Children bend over this model car, and its aerial ends in a bare, upright steel wire 1.2 mm thick, about 278 mm above the floor. We need one cap to make that end harmless.

The cap must stay on when the aerial is pulled or whips about. About 4 mm of the wire's end is free to go into it. The car has to fit under a shelf at 320 mm, which leaves some 40 mm above the wire. The wire is slender and springy, so a heavy cap would make it sway.

A wire of 1.2 mm can hurt an eye, so the cap has to offer a much broader end. It widens from 3.5 mm at the bottom to 8 mm at the top, where a flat 6 mm across lies inside a rounded edge.

The cap is soldered on, and brass C360 solders well and turns easily. The cap is turned small end out, drilled and parted off, which suits a single piece.

The hole is 1.25 mm across and 4 mm deep, a close fit that draws solder in round the wire. It is blind, so the wire can't come through the top. The cone keeps metal away from where it isn't needed: at 9 mm high the cap weighs about 2.3 g. A sharp, square corner round the flat could cut an eye, so the top edge is rounded to a 1 mm radius. A rim of 0.5 mm would avoid a knife edge but is 0.5 mm too short for that radius. The rim is therefore 1.5 mm high, and 0.5 mm of it stays straight between cone and rounding. The edge is rounded in the parting groove before the cap comes off, and the pip left on the flat is then filed and polished away, since it too could hurt an eye.

CAD program (build123d, mm):

```python
"""Aerial tip."""

from build123d import *

AERIAL_SOCKET = 4
WHIP_HOLE = 1.25
TIP_D, TIP_H, TIP_RIM = (3.5, 8), 9, 1.5
TIP_EDGE_R = 1  # no sharp corner where an eye can strike
ON_FLOOR = (Align.CENTER, Align.CENTER, Align.MIN)
HANGING = (Align.CENTER, Align.CENTER, Align.MAX)


def at(origin, z=(0, 0, 1), x=None):
    """A place whose z axis points along z."""
    return Plane(origin, x_dir=x, z_dir=z).location


def sink(d, depth):
    """A flat-bottomed hole down from each current location."""
    Cylinder(d / 2, depth, align=HANGING, mode=Mode.SUBTRACT)


with BuildPart() as tip:
    Cone(TIP_D[0] / 2, TIP_D[1] / 2, TIP_H - TIP_RIM, align=ON_FLOOR)
    extrude(tip.faces().sort_by(Axis.Z)[-1], TIP_RIM)
    fillet(tip.edges().group_by(Axis.Z)[-1], TIP_EDGE_R)  # the pip from parting off is filed and polished away
    with Locations(at((0, 0, 0), (0, 0, -1))):
        sink(WHIP_HOLE, AERIAL_SOCKET)

result = tip.part
```
